Between the two hinges of a prosthetic finger sits one bar; please design it. Origin at the first pin; x to the thumb, y to the palm, z to the fingertip.

- **Hinges:** 2 mm pins at z 0 and 24. Each fork leaves 9.1 mm between its rubbing faces and a pocket of radius 5.6. At straight its hood bears on the bar in the pin's plane, 5.6 to 7.15 mm behind the pin; at 90° its floor lies 5.2 mm from the pin.
- **Pull line:** 0.6 mm, 45 N, in the plane x 2. It comes from x 1.5, y 8.5 at z −6 and ends near y 1.4 at z 35. At straight, keep it 2.5 mm from the second pin; it swings out as that hinge bends, and the full 90° should take up about 7 mm.
- **Rubber cords:** two of 1.5 mm start in this bar. One leaves past the first pin at x −2, the other past the second at x 2, both at y −3.6.
- **Soft sleeve:** 10 mm long, round the middle; mustn't slide or turn.

Worst load is 20 N backward at z 43. Yearly need: 100.

Bending along the finger is the main load, so the bar is PLA, filament printed on its side with the layers running lengthwise. The pin holes and the long tunnel are drilled afterwards.

It is 8.8 mm wide, which leaves 0.15 mm a side in the forks. Its round ends have a 5.2 mm radius, and the back steps out to 7.25 mm at each pin's plane to form the stop shoulders.

The line runs in a groove 1.2 mm wide under a round-ended bridge. The bridge spans the groove across the layers, so the groove is kept narrow. The bridge's 5.5 mm land sets how much line the second hinge takes, and its 2.4 mm ends keep the pressure to 45 / (2.4 × 0.6) = 31 MPa.

Each cord is knotted into a 3.4 mm pocket and wraps into a groove in its round end as the hinge bends. Notches in back and palm, and a dimple in each side, hold the sleeve.

The part in CadQuery (millimetres):

```python
"""Middle segment."""

import math

import cadquery as cq

MIDDLE_LENGTH = 24
PIN_D = 2
PIN_PLAY = 0.1  # in the tongue
TONGUE_WIDTH = 8.8
TONGUE_R = 5.2
BACK_HEIGHT = 7.25
HUB_R, HUB_Y = 2.4, -0.2  # the floor of the cords' groove round each pin
FORK_R = 5.6
LEAD_IN = 0.3
CORD_X = 2  # each cord runs this far to one side of the middle
TENDON_BEND = 2.4  # radius of every face in the finger that the tendon slides over: 31 MPa at the rated pull
ELASTIC_TUNNEL = 2
ELASTIC_ARM = 3.6  # from the pin, on the back side
KNOT_D, KNOT_POCKET = 3.2, 3.4  # of each elastic
GROOVE_EASE = 0.1  # a groove is this much wider than its tunnel
BACK_ARCH = 11
WAIST_LENGTH = 5.6
WAIST_BACK, WAIST_PALM = 5.5, 4.9
WAIST_FLARE = 0.5
DIMPLE_R, DIMPLE_DEPTH = 2.2, 0.8
BRIDGE_Y, BRIDGE_Z, BRIDGE_LAND = 2.8, 12.2, 5.5  # crown of the round-ended bridge that keeps the tendon in its groove; its land, from this height toward the tip, sets the stroke
TENDON_CHANNEL = 1.2  # the groove's width, and its height under the bridge; narrow, since the bridge spans it across the layers
GROOVE_END_Y = 4  # the groove's floor at the base pin
BASE_KNOT = (-1.8, -ELASTIC_ARM, MIDDLE_LENGTH + 0.6)
TIP_KNOT = (-1.6, 3.2, MIDDLE_LENGTH / 2 + 0.5)
WAIST_Z = MIDDLE_LENGTH / 2
BRIDGE_TOP, BRIDGE = ((BRIDGE_Y + TENDON_BEND, BRIDGE_Z + share * BRIDGE_LAND) for share in (1, 0.5))
BASE_ELASTIC_OUT = (-CORD_X, -ELASTIC_ARM, 0)
TIP_ELASTIC_OUT = (CORD_X, -ELASTIC_ARM, MIDDLE_LENGTH)
ELASTIC_SEAT = (ELASTIC_TUNNEL + GROOVE_EASE) / 2


def bore(at, along, d, depth):
    return cq.Solid.makeCylinder(d / 2, depth, cq.Vector(at), cq.Vector(along))


def lead_in(at, along, d):
    """Chamfers the mouth of a bore."""
    return cq.Solid.makeCone(d / 2 + LEAD_IN, d / 2 - LEAD_IN, 2 * LEAD_IN, cq.Vector(at), cq.Vector(along))


def middle_section():
    """Across the bar: flat sides and palm, an arched back."""
    side = TONGUE_WIDTH / 2
    corner_y = BACK_ARCH - BACK_HEIGHT - math.sqrt(BACK_ARCH**2 - side**2)
    return (
        cq.Workplane("XY")
        .moveTo(-side, corner_y)
        .threePointArc((0, -BACK_HEIGHT), (side, corner_y))
        .lineTo(side, TONGUE_R)
        .lineTo(-side, TONGUE_R)
        .close()
    )


def waist(body):
    """Cuts the notches in the back and the palm, and the dimples in both sides, that hold the bumper."""
    top, floor = WAIST_LENGTH / 2, WAIST_LENGTH / 2 - WAIST_FLARE
    for inside, outside in ((-WAIST_BACK, -BACK_HEIGHT - 1), (WAIST_PALM, TONGUE_R + 1)):
        notch = (
            cq.Workplane("YZ")
            .polyline([(inside, WAIST_Z - floor), (inside, WAIST_Z + floor), (outside, WAIST_Z + top), (outside, WAIST_Z - top)])
            .close()
            .extrude(TONGUE_WIDTH, both=True)
        )
        body = body.cut(notch)
    for side in (-1, 1):
        dimple = cq.Solid.makeCone(
            DIMPLE_R, DIMPLE_R - DIMPLE_DEPTH, DIMPLE_DEPTH,
            cq.Vector(side * TONGUE_WIDTH / 2, 0, WAIST_Z), cq.Vector(-side, 0, 0),
        )
        body = body.cut(dimple)
    return body


middle = (
    cq.Workplane("YZ", origin=(-TONGUE_WIDTH / 2, 0, 0))
    .pushPoints([(0, 0), (0, MIDDLE_LENGTH)])
    .circle(TONGUE_R)
    .extrude(TONGUE_WIDTH)
    .edges("%CIRCLE")
    .chamfer(LEAD_IN)
    .union(middle_section().extrude(MIDDLE_LENGTH))
)
middle = waist(middle)
for z in (0, MIDDLE_LENGTH):
    middle = middle.cut(bore((-TONGUE_WIDTH / 2, 0, z), (1, 0, 0), PIN_D + PIN_PLAY, TONGUE_WIDTH))
    for side in (-1, 1):
        middle = middle.cut(lead_in((side * TONGUE_WIDTH / 2, 0, z), (-side, 0, 0), PIN_D + PIN_PLAY))

# Each elastic wraps into a groove in its round end.
for (x, _, z), way in ((BASE_ELASTIC_OUT, -1), (TIP_ELASTIC_OUT, 1)):
    plane = cq.Workplane("YZ", origin=(x, 0, z))
    hub = plane.moveTo(HUB_Y, 0).circle(HUB_R).extrude(ELASTIC_SEAT, both=True)
    groove = plane.moveTo(0, way * FORK_R / 2).rect(2 * FORK_R, FORK_R).extrude(ELASTIC_SEAT, both=True)
    middle = middle.cut(groove.cut(hub))

# Base elastic: from its knot in the far end, through the whole length
middle = middle.cut(bore(BASE_ELASTIC_OUT, (0, 0, 1), ELASTIC_TUNNEL, BASE_KNOT[2]))
middle = middle.cut(bore(cq.Vector(BASE_KNOT) - cq.Vector(0, 0, KNOT_D / 2), (0, 0, 1), KNOT_POCKET, KNOT_D))
middle = middle.cut(
    cq.Workplane("XY", origin=(0, 0, MIDDLE_LENGTH))
    .moveTo(BASE_KNOT[0], -ELASTIC_ARM - KNOT_POCKET / 2)
    .slot2D(2 * KNOT_POCKET, KNOT_POCKET, 90)
    .extrude(TONGUE_R)
)

# Tip elastic: from its knot in the palm side, slanting to the back of the tip pin
middle = middle.cut(bore(cq.Vector(TIP_KNOT) - cq.Vector(0, KNOT_D / 2, 0), (0, 1, 0), KNOT_POCKET, TONGUE_R))
slant = cq.Vector(TIP_ELASTIC_OUT) - cq.Vector(TIP_KNOT)
middle = middle.cut(bore(TIP_KNOT, slant, ELASTIC_TUNNEL, slant.Length + ELASTIC_TUNNEL / 2))

# Tendon: a groove along the palm side, bridged at the waist, and level with the hub at the tip pin
hub, floor = HUB_Y + HUB_R, BRIDGE_Y - TENDON_CHANNEL
tendon_plane = cq.Workplane("YZ", origin=(CORD_X, 0, 0))
bridge = (
    tendon_plane.moveTo(*BRIDGE)
    .slot2D(BRIDGE_LAND + 2 * TENDON_BEND, 2 * TENDON_BEND, 90)
    .extrude(TENDON_CHANNEL / 2, both=True)
)
tendon_groove = (
    tendon_plane.polyline([
        (GROOVE_END_Y, -TONGUE_R),
        (GROOVE_END_Y, 0),
        (floor, WAIST_Z - WAIST_LENGTH / 2),
        (floor, BRIDGE_TOP[1]),
        (hub, MIDDLE_LENGTH),
        (FORK_R, MIDDLE_LENGTH),
        (FORK_R, -TONGUE_R),
    ])
    .close()
    .extrude(TENDON_CHANNEL / 2, both=True)
    .cut(bridge)
)

result = middle.cut(tendon_groove)
```
